The radio box on a bomb disposal robot is a folded sheet cover, 196 x 226 mm inside, that slides over the edges of an upright mounting plate of 195.8 x 225.4 mm and is screwed to them from the sides. This part keeps rain out of the gap all round, stays on the plate's inner face when the cover comes off, and must let the cover go on by hand; the radio and its cables leave the outer 13 mm of that face free. Sixty boxes are built a year.

The cover's side screws don't pull it against the plate, so a gasket under its rim would never be squeezed. I let the cover's walls squeeze it sideways instead.

It is a frame of closed-cell foam, 199 x 229 mm outside, 5 mm wide and 5 mm thick. Glued to the plate's inner face, it stands about 1.7 mm past the plate's edges. The walls push it back by 1.5 mm a side, which is 30 % of its width: enough to close on uneven sheet. But as drawn, with a square rim 2 mm thick, the cover doesn't slide on by hand: the rim lands on the outer 1.5 mm of the foam and drags it towards the gap at the plate's edge, which is only 0.1 to 0.3 mm wide, so the foam jams or tears. I therefore ask the cover's designer for a bevel inside the rim, 1.5 mm wide and 2.5 mm long, all round, before the two are made. It leaves 0.5 mm of the sheet at the edge, and opens the cover's mouth to 199 x 229 mm: as wide as the foam, which it wedges inward. Soapy water on the foam helps it past. About 3.3 mm of its width is left on the plate for the glue.

The laser cuts it from sheet in one piece, so there is no joint to leak, and 60 a year need no cutting die. Its corners have 2 mm radii.

The part in OpenSCAD (millimetres):

```openscad
// Radio gasket. A frame on the plate's inner face, whose edge the cover's walls squeeze.

$fn = 96;

COVER_T = 2;
FOAM_T = 5;
RADIO_BOX = [230, 200, 104];
CORNER_R = 2;

// past the cover's walls by the width of the bevel that its rim still needs
height = RADIO_BOX[0] / 2 - COVER_T + 1.5;
width = RADIO_BOX[1] / 2 - COVER_T + 1.5;

// A centred rectangle between half sizes, with its corners rounded.
module rounded(half_x, half_y, radius) {
    offset(r = radius)
        square([2 * (half_x - radius), 2 * (half_y - radius)], center = true);
}

linear_extrude(FOAM_T)
    difference() {
        rounded(width, height, CORNER_R);
        rounded(width - FOAM_T, height - FOAM_T, CORNER_R);
    }
```
